This part joins a stirrer's horizontal arm to a stand's upright rod; both are round, 6 to 16 mm, enter from the side and must cross at 90 degrees within 1 degree. Two M8 screws on one common axis, the datum, come in from opposite ends and each clamps one rod with a flat tip 6.8 mm across. Each screw carries a knob: its rim is 28 mm across, with a wing that reaches 28.6 mm from the axis, the tip stands 31.5 mm beyond the rim, and inside is a free bore of at least 21.4 mm, 31 mm deep. A screw presses with up to 3,000 N, and the arm brings a tipping moment of 15 N m. Rods may be dry, and a thin one must not jam on its way to its seat. The part may weigh 200 g and measure 130 mm along the datum. It is wiped with water and ethanol. We need 15,000 a year.

The screws try to open each jaw, so each gets a deep spine: a teardrop section with its ridge 27.9 mm from the axis. On a 16 mm rod, 3,000 N puts about 76 MPa into that ridge, and more into the slot's R5 root. A356 therefore needs its T6 temper; iron would be too heavy.

The sections are thick, with end walls of 11 mm, so the body is gravity die cast, with 2 degrees of draft. The V seats are milled, since drafted flanks would tilt the rods.

Each V is a right angle with a 30 degree ramp, which a dry rod climbs unless friction exceeds 0.58. The floor, 6.5 mm off the axis, puts a 6 mm rod's centre at the edge of the tip's flat. A quarter turn apart, the halves let each V run on to about 40 mm at its apex, against tipping.

Bosses 20 mm long fit inside the knobs and bring the thread to nearly 23 mm.

The model, in build123d:

```python
"""Body."""

import math
from build123d import *

THREAD = 8
BACK_R = 14  # round back, shared by the knobs
RIDGE, RIDGE_R = 29, 1  # from the axis to where the two flats would meet
END = 38  # outer face of an end wall, at its boss
WALL = 27  # its inner face
EDGE_R, JAW_EDGE_R = 0.5, 0.3  # as cast; round the jaws, as tumbled
DRAFT = 2  # on both faces of an end wall, and on a jaw's floor
BOSS_D, BOSS_ROOT_R = 20, 0.8
BOSS_LENGTH = 20
LEAD_D, LEAD_DEPTH, LEAD_POINT = 9, 8, 118  # drilled mouth that guides the screw; its cone is the thread's countersink
APEX, APEX_DROP, APEX_R = 1, 0.7, 2  # the V's apex: from the middle, and from the axis toward the spine
RAMP = 30  # the V's lower flank rises from the floor gently enough for a dry rod to climb it
FLOOR = 6.5  # top of the spine: so near the axis that the tip's end, not its chamfer, drives a 6 mm rod that lies on it
FLOOR_R = 5
STOCK = 1.5  # cast on both flanks at the screw's axis; their draft makes it 0.5 to 2
LAND, LAND_ANGLE = 26.5, 42  # blunts the thin edge where the ramp runs out along the other half's ridge
HANGING = Align.CENTER, Align.CENTER, Align.MAX
CROSSED = Rot(90, 0, 180)  # from the body's half on +x to the other
VEE = Pos(APEX, APEX_DROP) * Rot(0, 0, RAMP)  # the V on +x: x runs down its ramp, -y along its lip, z along the rod
CAST_VEE = VEE * Pos(STOCK, -STOCK) * Location((0, 0, 0), (1, 1, 0), DRAFT * math.sqrt(2))


def tan(degrees):
    return math.tan(math.radians(degrees))


def teardrop(radius, point, nose):
    """A circle drawn out to a rounded point on +y."""
    y = radius**2 / point
    x = math.sqrt(radius**2 - y**2)
    with BuildSketch() as section:
        with BuildLine():
            FilletPolyline((x, y), (0, point), (-x, y), radius=nose)
            ThreePointArc((-x, y), (0, -radius), (x, y))
        make_face()
    return section.sketch


def crossed(shape):
    """The same feature in the body's other half."""
    return shape.mirror(Plane.YZ).mirror(Plane((0, 0, 0), z_dir=(0, 1, 1)))


def groove(vee):
    """The room between a V and its end wall."""
    with BuildPart() as room:
        with BuildSketch(Plane(vee)) as outline:
            Rectangle(END, END, align=(Align.MIN, Align.MAX))
            fillet(outline.vertices().sort_by_distance((0, 0))[0], APEX_R)
        extrude(amount=RIDGE + 1, both=True)
        split(bisect_by=Plane((WALL, 0, 0), z_dir=(1, 0, tan(DRAFT))), keep=Keep.BOTTOM)
    return room.part


def jaw_slot(vee):
    """The room of the jaw on +x. It opens toward -y; floor and end wall close in toward +z by their draft."""
    with BuildPart() as slot:
        add(groove(vee))
        floor = Plane((0, FLOOR, 0), z_dir=(0, 1, tan(DRAFT)))
        split(bisect_by=floor, keep=Keep.BOTTOM)
        at_ramp, *_, at_wall = slot.faces().filter_by(floor).edges().sort_by(Axis.X)
        fillet(at_ramp, APEX_R)
        fillet(at_wall, FLOOR_R)
    return slot.part


def outside_edges(part):
    """The sharp, convex edges of a solid."""
    found = []
    for edge in part.edges():
        normals = [face.normal_at(edge @ 0.5) for face in part.faces() if any(edge.is_same(e) for e in face.edges())]
        step = normals[0] - normals[-1]
        if step.length > 0.3 and not part.is_inside(edge @ 0.5 + step * 0.05):
            found.append(edge)
    return ShapeList(found).sort_by(Axis.X)


finished = True

slot, top, overlap = jaw_slot(VEE if finished else CAST_VEE), END + BOSS_LENGTH, WALL - FLOOR_R - 1
with BuildPart() as half:
    with BuildSketch(Plane.ZY.offset(-top)):
        add(teardrop(BACK_R, RIDGE, RIDGE_R))
    extrude(amount=top + overlap)
    with BuildSketch() as shoulder:  # round the boss
        Polygon((END, BOSS_D / 2), (top, BOSS_D / 2), (top, RIDGE), (END - (RIDGE - BOSS_D / 2) * tan(DRAFT), RIDGE), align=None)
        fillet(shoulder.vertices().sort_by_distance((0, 0))[0], BOSS_ROOT_R)
    revolve(axis=Axis.X, mode=Mode.SUBTRACT)
    add([slot, crossed(slot), crossed(groove(CAST_VEE))], mode=Mode.SUBTRACT)  # it ends on the other jaw's V
    fillet(outside_edges(half.part).filter_by_position(Axis.X, WALL + FLOOR_R, top), EDGE_R)
    if finished:
        fillet(outside_edges(half.part), JAW_EDGE_R)
        with Locations(Plane.YZ.offset(top)):
            Hole(THREAD / 2, top - overlap)
            Hole(LEAD_D / 2, LEAD_DEPTH)
        with Locations(Plane.YZ.offset(top - LEAD_DEPTH)):
            Cone(0, LEAD_D / 2, LEAD_D / 2 / tan(LEAD_POINT / 2), align=HANGING, mode=Mode.SUBTRACT)
    split(bisect_by=Plane(CROSSED * VEE * Pos(0, 0, -LAND) * Rot(0, -LAND_ANGLE, 0)))
    with BuildSketch(Plane.YZ):  # in the middle, the other half takes over this side of the round back
        Polygon((-RIDGE, RIDGE), (-RIDGE, -RIDGE), (FLOOR / 2, -RIDGE), (FLOOR / 2, -FLOOR / 2), align=None)
    extrude(amount=overlap, both=True, mode=Mode.SUBTRACT)

result = half.part.fuse(crossed(half.part), tol=0.001)
```
